The front lens of a brass telescope needs a holder that also joins the dew shield to the barrel. Datum is the dew shield's rear end; distances run towards the eye.

The shield is 63.5 mm across, with an M61 × 0.75 internal thread 10 mm deep. The barrel tube starts at 47 mm, 57.15 mm outside and 54.75 mm inside, plain. The lens is a 50 mm doublet, 10 mm thick, with 46 mm to be left clear. Its rear face must rest at 33 mm, and a slotted M52 × 0.75 ring, 4 mm long, clamps it from the front. Light behind the lens narrows towards a focus 750 mm away.

A small chain holds the dust cover. Its M2.5 screw eye has 2.5 mm of thread and goes in at 40 mm, 30 mm from the axis. The eye must end up exactly underneath, however the barrel's threads happen to tighten. Stray reflections are unwelcome. Make 500 a year.

Squareness of the lens matters most, so its seat and the ring's thread are cut in one chucking. The cell is turned from thick C360 brass tube and painted black inside.

The lens lies in a 50.2 mm bore against a shoulder at 33 mm, which is 4 mm thick and open to 46 mm. The M52 thread runs past the lens's front edge, so the ring always reaches the glass. Behind the shoulder the bore opens to 50 mm.

In front, an M61 spigot 9 mm long takes the dew shield, which seats on the cell's face. At the barrel a thread would leave the chain's eye wherever it tightened. I use a plain spigot instead, 54.55 mm across and 15 mm long. It can be turned until the eye's hole is underneath, and then bonded with epoxy in the 0.1 mm gap.

Outside, a 69 mm rim tapers to a 60 mm neck. The wall there is 5 mm, enough for the eye's 2.5 mm of thread.

The part in FreeCAD (millimetres):

```python
"""Objective cell."""

import FreeCAD as App
import Part
from FreeCAD import Vector

BARREL_D = 57.15
TUBE_WALL, FINE, SPIGOT_L = 1.2, 0.75, 9  # wall; pitch and length of the optical threads
BOND_L = 15
BOND_GAP = 0.1
SLEEVE_M, OBJECTIVE_M = 61, 52
CELL_D, CELL_L, CELL_RIM, CELL_NECK_D, CELL_NECK = 69, 47, 11, 60, 15
EDGE = 0.5
BARREL_BORE = 50
WEB = 4
EYE_M = 2.5
EYE_Z = 40
OBJECTIVE_D, OBJECTIVE_CLEAR, OBJECTIVE_THICK = 50, 46, 10  # f 750; the crown is 6 thick, cemented at R 338
LENS_PLAY = 0.2
OBJECTIVE_Z = 33  # the seat of the flint face in its cell
RELIEF = 1.5
RING_START, RING_END = 16, OBJECTIVE_Z - OBJECTIVE_THICK + 3  # the objective ring's thread


def rod(d, z0, z1):
    return Part.makeCylinder(d / 2, z1 - z0, Vector(0, 0, z0))


spigot, back = BARREL_D - 2 * (TUBE_WALL + BOND_GAP), CELL_L + BOND_L
root = SLEEVE_M - 1.4 * FINE
lead = 0.6 * FINE

# The threads are at their major diameter, with lead-in and relief.
profile = [
    (0, -SPIGOT_L),
    (SLEEVE_M / 2 - lead, -SPIGOT_L),
    (SLEEVE_M / 2, -SPIGOT_L + lead),
    (SLEEVE_M / 2, -RELIEF),
    (root / 2, -RELIEF),
    (root / 2, 0),
    (CELL_D / 2 - EDGE, 0),
    (CELL_D / 2, EDGE),
    (CELL_D / 2, CELL_RIM),
    (CELL_NECK_D / 2, CELL_L - CELL_NECK),
    (CELL_NECK_D / 2, CELL_L - EDGE),
    (CELL_NECK_D / 2 - EDGE, CELL_L),
    (spigot / 2, CELL_L),  # plain, so that the chain's eye can be turned to the underside
    (spigot / 2, back - EDGE),
    (spigot / 2 - EDGE, back),
    (0, back),
]
wire = Part.makePolygon([Vector(r, 0, z) for r, z in profile + profile[:1]])
cell = Part.Face(wire).revolve(Vector(0, 0, 0), Vector(0, 0, 1), 360)

for bore in (
    rod(OBJECTIVE_M, RING_START, RING_END),
    rod(OBJECTIVE_M + 0.2, RING_END - RELIEF, RING_END),
    rod(OBJECTIVE_M + 1, -SPIGOT_L, RING_START),
    rod(OBJECTIVE_D + LENS_PLAY, 0, OBJECTIVE_Z),
    rod(OBJECTIVE_CLEAR, 0, back),
    rod(BARREL_BORE, OBJECTIVE_Z + WEB, back),
):
    cell = cell.cut(bore)

eye = Part.makeCylinder(
    EYE_M / 2, CELL_NECK_D / 4, Vector(CELL_NECK_D / 2, 0, EYE_Z), Vector(-1, 0, 0)
)

result = cell.cut(eye).removeSplitter()
Part.show(result)
```
